- Draws a tubular latch's bolt back when a lever turns, but lets the bolt go in alone when the door shuts.
- Datum: spindle axis, middle of the door; x away from the door's edge, y across the door, z up.
- Case: inside 13 mm wide, 18 high. Its corners are slotted from x -16 to -1.3.
- Two cams, 3.4 to 6.4 mm either side of the middle, pull at x -13.9, z +7.8 and -7.8, by 12.2 mm.
- Bolt stem: 4.5 mm, on the axis; its 7 mm collar rests at x -41.5 and must be pulled from in front.
- Bolt cheeks: 8.4 mm apart, as far back as x -37, or -26 with the bolt in.
- Return spring: 9.3 mm outside, from x -41.5 back to a fixed plate 15 mm high at x -23.9. A lock and a rivet also fill the middle.
- Load: 7.2 N spring force, 200,000 strokes, greased.
- 50,000 a year.

Everything else occupies the middle of the case, so the slider goes round it: a U of 1 mm strip, 17.6 mm high, with 0.2 mm to the case above and below. It is C45, stamped, bent and hardened, because the cams rub its edges for 200,000 strokes.

The U's closed end stands at x -42.5. Its 4.8 mm hole lets the stem slide through but catches the collar, so the slider pulls the bolt back, yet the bolt can go in alone.

Seen from above, each leg has three widths. In front it is 8 mm, to run between the bolt's cheeks. Then a 5.4 mm neck leaves 0.7 mm beside each cam; it is 14.2 mm long, 2 more than the stroke. From x -13.9 the tail is 12 mm wide, so a cam finds 2.6 mm of edge to pull.

The tails end at x 2.7, 4 mm past the slots, so the case's whole corners guide them throughout. The inside bend radius is 1.5 mm.

The model, in CadQuery:

```python
"""Slider. A U of strip."""

import cadquery as cq

BACKSET = 60
THROW = 11
DRAW = THROW + 1.2  # the slider's stroke: the bolt still comes flush after 5 degrees of play in the squares
PLAY = 0.1  # a side, between cast and stamped pieces
FACE_T = 1.2
SHEET = 1
CORNER = 0.5
DISH_H = 0.6
CASE_H = 20
CASE_W = 15
HORN_SLOT = (-16, -1.3)
CASE_FRONT = -BACKSET + FACE_T + SHEET + DISH_H
BOLT_FLANGE = 3.5
STEM_D = 4.5
SLIDER_W, SLIDER_H, SLIDER_FRONT, SLIDER_NECK, SLIDER_BEND = 12, 17.6, 8, 5.4, 1.5
SLIDER_END = HORN_SLOT[1] + 4  # its tails always reach past the horn slots, so the case's corners guide them
FLANGE_X = CASE_FRONT + 2 * PLAY
SLIDER_X = FLANGE_X + BOLT_FLANGE + THROW
HORN_X = -13.9
SLIDER_NOTCH = HORN_X - DRAW - 2
RIGHT = (False, True, True)


def slider_plan():
    """The slider from above: its front runs between the bolt's cheeks, the horns stand beside its necks and pull on its tails."""
    plan = cq.Workplane("XY")
    for x0, x1, width in ((SLIDER_X - SLIDER_H, SLIDER_NOTCH, SLIDER_FRONT), (SLIDER_X, SLIDER_END, SLIDER_NECK), (HORN_X, SLIDER_END, SLIDER_W)):
        plan = plan.union(cq.Workplane("XY", origin=(x0, 0, 0)).box(x1 - x0, width, 2 * CASE_H, centered=RIGHT))
    return plan.edges("|Z").fillet(CORNER)


inside = (
    cq.Workplane("XY", origin=(SLIDER_X + SHEET, 0, 0))
    .box(BACKSET, CASE_W, SLIDER_H - 2 * SHEET, centered=RIGHT)
    .edges("|Y and <X")
    .fillet(SLIDER_BEND)
)
slider = (
    cq.Workplane("XY", origin=(SLIDER_X, 0, 0))
    .box(BACKSET, CASE_W, SLIDER_H, centered=RIGHT)
    .edges("|Y and <X")
    .fillet(SLIDER_BEND + SHEET)
    .cut(inside)
    .intersect(slider_plan())
    .faces("<X")
    .workplane(origin=(0, 0, 0))
    .hole(STEM_D + 3 * PLAY)
)

result = slider
```
